Please design the cover that closes a micro servo from below. Measure from the middle of its base, z up, x toward the lead, in mm.

The case above starts at z 5.5, 22.7 × 12.2. Two 1.2 × 20 screws come up through it at (9.95, −4.7) and (−9.95, 4.7). Their 1.8 × 0.55 heads seat at z 0.65, not proud. The case has 1.15 locating holes in the other two corners. The motor, 10 round with flats 8 apart across x, stands at (−6.19, 0) and reaches down to z 3.9. A circuit board, x −9.9 to 8.6 and 9.2 wide, its corners clipped by 2.0 at the −x end and 0.8 at the other, hangs from the motor with its underside at z 3.1; solder tails reach z 2.6 within 3.6 of the centre line. The board mustn't drop far, or the motor leaves its seat. Three 1.1 cores leave side by side at the +x end, lying on z 3.9, pressed from above by a 3.2-wide tongue.

See-through, up to 55 °C, no side cores, two million a year.

A shallow cup in clear ABS, injection moulded with walls of 1.1 mm, does all of this with a straight pull.

The two screw heads are sunk differently. The one at the lead's end sits in a closed counterbore, 1.9 × 0.65 mm. The other lies in an open corner notch, with the floor raised over it so that the wall stays full. Pegs of 1.05 mm stand in the other corners and leave 0.1 mm of play in the holes.

Four rests reach z 2.95 near the long walls, outside the solder tails. They stop 0.15 mm short of the board, so they don't push on it when the screws are tight, yet the motor can drop no farther than that.

The lead's slot is 3.4 mm wide for 3.3 mm of cores and open at the rim, so no side core is needed. The base is bevelled by 3.0 × 1.8 mm at that end, and the inner floor follows it. The gate is sunk in a dimple under the middle.

CAD program (CadQuery, mm):

```python
"""Bottom cover. Origin: the middle of the base."""

from math import hypot, radians, tan
import cadquery as cq

LENGTH, WIDTH, CORNER = 22.7, 12.2, 0.7  # at the lower seam, where the case is widest
DRAFT = 0.5
WALL = 1.1
LOWER_SEAM = 5.5
UPPER_SEAM = 16.0
EDGE = 0.3
COVE = 0.25  # radius between a room's walls and its floor or ceiling
LEAD_IN = 0.15
CENTRES = [5.5, 6.0, 6.0, 6.0]  # shaft spacings of the servo's gears, which place the motor
PIN_CLOSE, MOTOR_CLOSE = 0.04, 0.02
OUTPUT_X = (LENGTH - WIDTH) / 2
PIN_X = OUTPUT_X - CENTRES[3] + PIN_CLOSE
MOTOR_X = PIN_X - CENTRES[0] + MOTOR_CLOSE
GATE_RING_D = 1.2
POST_X, POST_Y, POST_D = 9.95, 4.7, 2.9
SCREW_POSTS = [(POST_X, -POST_Y), (-POST_X, POST_Y)]
PEG_POSTS = [(POST_X, POST_Y), (-POST_X, -POST_Y)]
SCREW_CLEAR = 1.25
PEG_HEIGHT = 0.9
PEG_PLAY = 0.1
PEG_HOLE = 1.15
HEAD_SEAT, HEAD_BORE = 0.65, 1.9
BEVEL_LENGTH, BEVEL_HEIGHT = 3.0, 1.8
BASE_DIMPLE_D, BASE_DIMPLE_DEPTH = 2.6, 0.25
MOTOR_D = 10
MOTOR_FLATS = 8
MOTOR_LENGTH = 11.0
MOTOR_Z = UPPER_SEAM - WALL  # the motor's front face bears under the top wall of the case above
RIB = 0.8
REST_XS, REST_Y, REST_GAP = (-4.6, 4.0), 4.1, 0.15
BOARD_THICK = 0.8
BOARD_TOP = MOTOR_Z - MOTOR_LENGTH
BOARD_Z = BOARD_TOP - BOARD_THICK
CORE_D = 1.1
LEAD_SLOT = 3 * CORE_D + 0.1


def lean(height):
    """How far a drafted wall leans in over this height."""
    return height * tan(radians(DRAFT))


def drafted(bottom, top, z):
    """A prism from the bottom outline at level z to the top outline at the lower seam."""
    raised = top.moved(cq.Location((0, 0, LOWER_SEAM - z)))
    return cq.Workplane("XY", origin=(0, 0, z)).placeSketch(bottom, raised).loft(ruled=True)


def case_outline(z, inset=0.0):
    """The case's outline at height z; with an inset, that of the room inside it."""
    inset += lean(abs(z - LOWER_SEAM))
    return (
        cq.Sketch()
        .rect(LENGTH - 2 * inset, WIDTH - 2 * inset)
        .vertices()
        .fillet(max(CORNER - inset, EDGE))
    )


def room_outline(z):
    """The outline at height z of the room between the walls and the four corner posts."""
    inset = lean(LOWER_SEAM - z)
    return (
        cq.Sketch()
        .rect(LENGTH - 2 * (WALL + inset), WIDTH - 2 * (WALL + inset))
        .push(SCREW_POSTS + PEG_POSTS)
        .circle(POST_D / 2 + inset, mode="s")
        .reset()
        .clean()
        .vertices()
        .fillet(WALL / 2 - inset)
    )


def motor_outline(z):
    """The outline of the motor's pocket at height z."""
    inset = lean(LOWER_SEAM - z)
    play = lean(MOTOR_Z - LOWER_SEAM) - inset
    return (
        cq.Sketch()
        .circle(MOTOR_D / 2 + play)
        .rect(MOTOR_FLATS + 2 * play, 2 * MOTOR_D, mode="i")
        .vertices()
        .fillet(1 - inset)
    )


def room():
    """The room between the walls and the four corner posts, open at the seam, and coved at its closed end."""
    # the motor's pocket cuts into the walls and two of the posts, and has no cove
    pocket = drafted(motor_outline(WALL), motor_outline(LOWER_SEAM), WALL).translate((MOTOR_X, 0, 0))
    return (
        drafted(room_outline(WALL), room_outline(LOWER_SEAM), WALL)
        .union(pocket)
        .faces("<Z")
        .edges(cq.selectors.BoxSelector((PIN_X, -WIDTH, 0), (LENGTH, WIDTH, LOWER_SEAM)))
        .fillet(COVE)
    )


def screw_corner(z, more=0.0):
    """The rear corner of the base round a screw's head, as a block as high as the head's seat."""
    reach = POST_D / 2 + more
    return (
        cq.Workplane("XY", origin=(-POST_X - POST_D, POST_Y + POST_D, z))
        .rect(2 * (POST_D + reach), 2 * (POST_D + reach))
        .extrude(HEAD_SEAT)
        .edges("|Z")
        .fillet(reach)
    )


def base_bevel(wall=0.0):
    """The wedge under the bevel at the lead's end, from the front screw's post to the rear; with a wall, the wedge under its inner face."""
    lift = wall * hypot(BEVEL_LENGTH, BEVEL_HEIGHT) / BEVEL_LENGTH
    toe, heel = LENGTH / 2 - 2 * BEVEL_LENGTH, LENGTH / 2 + BEVEL_LENGTH
    front = WIDTH if wall else POST_Y - POST_D / 2
    return (
        cq.Workplane("XZ", origin=(0, -front, 0))
        .polyline([(toe, lift - BEVEL_HEIGHT), (heel, lift - BEVEL_HEIGHT), (heel, lift + 2 * BEVEL_HEIGHT)])
        .close()
        .extrude(-front - WIDTH)
    )


cover = (
    drafted(case_outline(0), case_outline(LOWER_SEAM), 0)
    .faces("<Z")
    .edges()
    .fillet(EDGE)
    .cut(base_bevel())
    .cut(room().cut(base_bevel(WALL)))
)

# Gate dimple, with the floor raised behind it
dimple = cq.Workplane(obj=cq.Solid.makeCone(BASE_DIMPLE_D / 2, GATE_RING_D / 2, BASE_DIMPLE_DEPTH))
cover = cover.cut(dimple).union(dimple.translate((0, 0, WALL)))

# Screw holes: a counterbore for the front head, and for the rear one a notch with a pad over it
inside = (
    cq.Workplane("XY", origin=(0, 0, WALL))
    .placeSketch(case_outline(LOWER_SEAM, WALL / 2))
    .extrude(HEAD_SEAT)
)
pad = screw_corner(WALL, WALL).intersect(inside)
notch = screw_corner(0)
counterbore = cq.Workplane("XY").center(*SCREW_POSTS[0]).circle(HEAD_BORE / 2).extrude(HEAD_SEAT)
cover = cover.union(pad).cut(notch).cut(counterbore)
for x, y in SCREW_POSTS:
    hole = cq.Solid.makeCone(
        SCREW_CLEAR / 2, SCREW_CLEAR / 2 + lean(LOWER_SEAM), LOWER_SEAM, pnt=cq.Vector(x, y, 0)
    )
    cover = cover.cut(cq.Workplane(obj=hole))

# Pegs that locate the middle case
pegs = (
    cq.Workplane("XY", origin=(0, 0, LOWER_SEAM))
    .pushPoints(PEG_POSTS)
    .circle((PEG_HOLE - PEG_PLAY) / 2)
    .extrude(PEG_HEIGHT)
)
cover = cover.union(pegs).faces(">Z").edges().chamfer(LEAD_IN)

# Four rests under the board keep the motor's collar from leaving its seat
rest = WIDTH / 2 - WALL / 2 - REST_Y
rests = (
    cq.Workplane("XY", origin=(0, 0, WALL))
    .pushPoints([(x, side * (REST_Y + rest / 2)) for x in REST_XS for side in (-1, 1)])
    .rect(RIB, rest)
    .extrude(BOARD_Z - REST_GAP - WALL)
)
cover = cover.union(rests)

# Slot for the lead
slot = cq.Workplane("XY", origin=(LENGTH / 2, 0, BOARD_TOP)).box(
    4 * WALL, LEAD_SLOT, LOWER_SEAM, centered=(True, True, False)
)
result = cover.cut(slot)
```
